This housing holds the pin end of an inline solar fuse. All depths are from its mouth face.

- **Partner plug:** O-ring 10.3 mm across, sealing in a 9.7 mm mouth 5 mm deep; nose up to 8.0 mm across, 22.5 mm long; two opposite latch arms 5 mm wide and 11 mm long, 6.8 to 8 mm from the axis, with barbs out to 8.65 mm and holding faces 7.1 mm deep, undercut 10 degrees. Together they pull with 80 N.
- **Pin:** 4 mm, tip 12 mm deep; shank 4.6 mm across from 23.5 to 28 mm; then a 5.8 mm collar that needs 0.5 mm of forward play. Behind it a crimp 4.2 mm across and a 2.6 mm wire jumper run to the fuse cap, and must stay dry and free of melt. A test finger must not touch the pin.
- **Fuse cap:** 10.3 mm across, end face 52.5 mm deep, to be gripped and sealed.
- **Rear:** from 37.5 mm a soft TPU skin bonds on. From 39.5 mm a rigid core, 17 mm across, is moulded round at 20 MPa and takes pull and twist.

Outdoors, self-extinguishing, at most 20 mm across, two side cores. 50,000 a year.

I mould it in PC V0, which TPU bonds to. Two tool halves form the outside and the latch windows, and one side core enters from each end, so the seal mouth has no parting line.

The mouth opens to 10.7 mm, wider than the O-ring. Behind it the bore grows only from 8.1 to 8.25 mm, because a narrow throat keeps the finger off the pin. The slots are 5.5 mm wide and lead to windows 6.9 to 12 mm deep. Each barb bears on a land 0.6 mm high: 40 N on 3 mm² is 13 MPa. The land has the same 10 degree undercut.

A 4.75 mm guide centres the shank, and the well's floor leaves the collar its 0.5 mm.

The spigot is 13 mm across round a well of 6 to 6.4 mm, and bears the 20 MPa with little to spare. Two rings take the pull and four keys the twist. Its 10.2 mm seat takes the cap 4 mm deep and grips it. Pockets thin the heavy sections.

The model, in CadQuery:

```python
"""Male housing. Its axis is x, which runs toward the mouth face at x = 37.5: a depth from the mouth is 37.5 - x."""

import math
import cadquery as cq

DRAFT, CORE_DRAFT, ROOT_R = 1, 0.5, 0.35
BODY_D, FLATS, SLEEVE_D = 18.8, 11, 12
BAND_L, BASE_L = 0.9, 12
GRIP_D, GRIP_FROM, GRIP_TO = 15, 5.8, 9.5
POCKET_OUT, POCKET_R = 7.3, 0.5
POCKET_FLOOR = 2.2  # above the axis
SHORT_POCKET = [(3.6, POCKET_OUT), (3.6, 6.4), (5.2, 5.4), (10.2, 5.4), (10.2, POCKET_OUT)]
SPIGOT_D, SPIGOT_L, REAR_CONE = 13, 19, 0.1  # reaches over the fuse's cap; thick, to bear the first shot
RIB_D, RIB_ROOT, RIB_TOP, RIB_AT = 14.6, 1.8, 1.2, (-7.5, -13)  # take the pull
KEY_W = 2  # four keys between the ribs keep the housing from turning
SEAT_D, SEAT_L = 10.2, 4.5  # grips a 10x38 fuse's cap, whose round edge leads in; the cap is centred and shuts the melt out
WELL_D, WELL_FLOOR, FUNNEL_D, FUNNEL_L = 6, 10, 7.6, 1.4  # dry room for jumper and crimp
MALE_L = 37.5
MOUTH_D, MOUTH_L, MOUTH_LEAD_D, MOUTH_LEAD_L = 9.7, 5, 10.7, 1  # the lead-in opens wider than the O-ring
BORE_D, BORE_L, BORE_LEAD_L = 8.1, 23, 0.7  # a 45 degree cone leads the partner's nose in
BORE_DRAFT = 0.25  # on a polished core; the narrow throat stops a test finger short of the pin
SLOT_IN, SLOT_OUT, SLOT_H = 6, 8, 5.5
SLOT_LEAD = 0.5
WINDOW_FROM, WINDOW_TO = 6.9, 12  # from the mouth
WINDOW_FLOOR, WINDOW_KNEE, WINDOW_FLARE = 5.5, 6.4, 30
CATCH_OUT, CATCH_BEVEL = 8.6, 30  # the land that a barb bears on ends here, in a bevel
LONG_POCKET_L, LONG_POCKET_IN = 11.6, 4.6
PIN_GUIDE_D = 4.75
BARB_HOOK = 10  # degrees of undercut on barb and catch, so that a pull draws them together
EDGE_R = 0.2
BARREL_D = 21
CORE_SLOPE = math.tan(math.radians(CORE_DRAFT))
HOOK_SLOPE = math.tan(math.radians(BARB_HOOK))
BORE_FLOOR = MALE_L - BORE_L


def round_body(stations):
    """A solid about x through the stations (x, diameter); a third figure rounds that corner."""
    start = (stations[0][0], 0)
    section = cq.Sketch().polygon([start, *[(x, d / 2) for x, d, *_ in stations], (stations[-1][0], 0), start])
    for x, d, *radius in stations:
        if radius:
            corner = cq.selectors.NearestToPointSelector((x, d / 2, 0))
            section = section.reset().vertices(corner).fillet(*radius)
    return cq.Workplane("XY").placeSketch(section).revolve(360, (0, 0, 0), (1, 0, 0))


def pockets(outline):
    """Four drafted coring pockets: one each side of the axis, in both flats."""
    plan = cq.Sketch().polygon([*outline, outline[0]]).vertices().fillet(POCKET_R)
    return (
        cq.Workplane("XY", origin=(0, 0, -FLATS / 2))
        .placeSketch(plan)
        .extrude(FLATS / 2 - POCKET_FLOOR, taper=DRAFT)
        .faces(">Z").edges().fillet(ROOT_R)
        .mirror("XZ", union=True)
        .mirror("XY", union=True)
    )


def housing_blank():
    """The solid before rooms and windows are cut: body with flats, waisted grip, sleeve, and spigot with ribs and keys."""
    blank = round_body([(BAND_L, BODY_D), (MALE_L, BODY_D)])
    blank = blank.intersect(cq.Workplane("XY").box(2 * MALE_L, 2 * BODY_D, FLATS))
    blank = blank.union(round_body([
        (-SPIGOT_L, SPIGOT_D), (-REAR_CONE, SPIGOT_D, ROOT_R), (0, BODY_D), (BAND_L, BODY_D),
        (GRIP_FROM, GRIP_D), (GRIP_TO, GRIP_D), (BASE_L, SLEEVE_D), (MALE_L, SLEEVE_D)]))
    rib = round_body([(-RIB_ROOT / 2, SPIGOT_D), (-RIB_TOP / 2, RIB_D), (RIB_TOP / 2, RIB_D), (RIB_ROOT / 2, SPIGOT_D)])
    for x in RIB_AT:
        blank = blank.union(rib.translate((x, 0, 0)))
    key_plane = cq.Workplane("YZ", origin=(RIB_AT[1], 0, 0))
    key_l = RIB_AT[0] - RIB_AT[1]
    keys = (
        key_plane.rect(BODY_D, KEY_W).extrude(key_l)
        .union(cq.Workplane("YZ", origin=(RIB_AT[1], 0, 0)).rect(KEY_W, BODY_D).extrude(key_l))
        .intersect(cq.Workplane("YZ", origin=(RIB_AT[1], 0, 0)).circle(RIB_D / 2).extrude(key_l))
    )
    return blank.union(keys).cut(pockets(SHORT_POCKET))


def rear_well(guide_d):
    """Stations of a housing's rear room: the fuse cap's seat, a funnel, the well, and the lead-in of the contact's guide."""
    ledge = SEAT_L - SPIGOT_L
    throat = ledge + FUNNEL_L
    return [(-SPIGOT_L, SEAT_D), (ledge, SEAT_D, ROOT_R), (ledge, FUNNEL_D),
            (throat, WELL_D + 2 * (WELL_FLOOR - throat) * CORE_SLOPE), (WELL_FLOOR, WELL_D),
            (WELL_FLOOR, guide_d + EDGE_R), (WELL_FLOOR + EDGE_R, guide_d)]


def male_rooms():
    """The rear well with the pin's guide; the mouth and bore with both latch slots."""
    step = MALE_L - MOUTH_L
    throat = step - BORE_LEAD_L
    throat_d = BORE_D + 2 * (throat - BORE_FLOOR) * math.tan(math.radians(BORE_DRAFT))
    slot_w = SLOT_OUT - SLOT_IN + 2 * WINDOW_FROM * CORE_SLOPE
    rear = round_body([*rear_well(PIN_GUIDE_D), (BORE_FLOOR, PIN_GUIDE_D)])
    slot = (
        cq.Workplane("ZY", origin=(MALE_L, (SLOT_IN + SLOT_OUT) / 2, 0))
        .rect(SLOT_H, slot_w)
        .extrude((WINDOW_FROM + WINDOW_TO) / 2, taper=CORE_DRAFT)
    )
    # the slots' mouths are chamfered, but for the side toward the seal
    lead = (
        cq.Workplane("ZY", origin=(MALE_L, (SLOT_IN + SLOT_OUT + 1.5 * SLOT_LEAD) / 2, 0))
        .placeSketch(
            cq.Sketch().rect(SLOT_H + 2 * SLOT_LEAD, slot_w + SLOT_LEAD / 2).vertices().fillet(2 * SLOT_LEAD)
        )
        .extrude(1.5 * SLOT_LEAD, taper=45)
    )
    bore = round_body([(BORE_FLOOR, BORE_D), (throat, throat_d), (step, MOUTH_D),
                       (MALE_L - MOUTH_LEAD_L, MOUTH_D), (MALE_L, MOUTH_LEAD_D)])
    front = slot.union(lead).mirror("XZ", union=True).union(bore)
    return rear, front


near, far, out = MALE_L - WINDOW_FROM, MALE_L - WINDOW_TO, BARREL_D / 2
flare = (out - WINDOW_KNEE) * math.tan(math.radians(WINDOW_FLARE))
catch = near + (CATCH_OUT - SLOT_OUT) * HOOK_SLOPE
bevel = (out - CATCH_OUT) / math.tan(math.radians(CATCH_BEVEL))
pocket_to = BASE_L + LONG_POCKET_L

housing = housing_blank().cut(
    pockets([(BASE_L, POCKET_OUT), (BASE_L, LONG_POCKET_IN), (pocket_to, LONG_POCKET_IN), (pocket_to, POCKET_OUT)])
)

# latch windows: the partner's barbs bear on a land of the near wall, outside the slot
window = (
    cq.Workplane("XY")
    .polyline([(far, WINDOW_FLOOR), (near, WINDOW_FLOOR), (near, SLOT_OUT), (catch, CATCH_OUT), (catch + bevel, out),
               (far - flare, out), (far, WINDOW_KNEE)])
    .close()
    .val()
)
# drafted with sharp corners, widening away from the middle plane
window_end = window.offset2D(FLATS * CORE_SLOPE, "intersection")[0].translate(cq.Vector(0, 0, FLATS))
windows = (
    cq.Workplane(obj=cq.Solid.makeLoft([window, window_end], True))
    .mirror("XY", union=True)
    .mirror("XZ", union=True)
)
housing = housing.cut(windows)

for room in male_rooms():
    housing = housing.cut(room)

result = housing
```
